- Sits on a drill's spindle between the front ball bearing and the chuck.
- Datum: front face of the bearing; distances run forward.
- Spindle thread here: 3/8-24 UNF, 9.525 mm over its crests.
- Bearing 12 x 32 x 10. Only its inner ring, about 18 mm across at the face, may be touched.
- The gear case's end surrounds the place with a 26 mm hole, up to 2 mm ahead of the datum.
- The chuck body's rear face, on a 17 mm hub, screws up against the part 3 mm ahead. A plastic sleeve pressed on that hub must not be able to creep off to the rear.
- Loads: 250 N of drilling thrust, and about 2.6 kN when a 5 Nm stall tightens the chuck (5/(0.2 x 0.0095)).
- Chips and oil outside.
- 4,000 a year.

Two diameters do the work. The rear 1 mm is 17 mm across and touches only the bearing's inner ring. The front 2 mm is 24 mm across and lies behind the plastic sleeve, so the sleeve can't leave its 17 mm hub.

The larger step stands 1 mm off the bearing, clear of its outer ring and shields. Inside the case's 26 mm hole it leaves a 1 mm gap all round, which hinders chips on their way to the bearing.

The 9.6 mm bore just passes the thread. Outside the rounded edge of the bearing's bore, the contact ring from about 13.2 to 16.4 mm has 74 mm², so 2.6 kN gives about 35 N/mm². Free-cutting steel 11SMnPb30 carries that without hardening.

It is turned from bar in two chuckings and blackened against rust. The three outside edges are chamfered by 0.3 mm.

The model, in CadQuery:

```python
"""Chuck washer."""

import cadquery as cq

EDGE = 0.3
SHOULDER_D = 17
SHOULDER_T = 1
WASHER_D = 24
WASHER_BORE = 9.6
WASHER_T = 3

shoulder = cq.Workplane("XY").circle(SHOULDER_D / 2).extrude(SHOULDER_T).faces("<Z").edges().chamfer(EDGE)

# clamps the inner rings, and backs the chuck's rear sleeve
washer = (
    cq.Workplane("XY", origin=(0, 0, SHOULDER_T))
    .circle(WASHER_D / 2)
    .extrude(WASHER_T - SHOULDER_T)
    .edges("%CIRCLE")
    .chamfer(EDGE)
    .union(shoulder)
    .faces(">Z")
    .workplane(origin=(0, 0, WASHER_T))
    .hole(WASHER_BORE)
)

result = washer
```
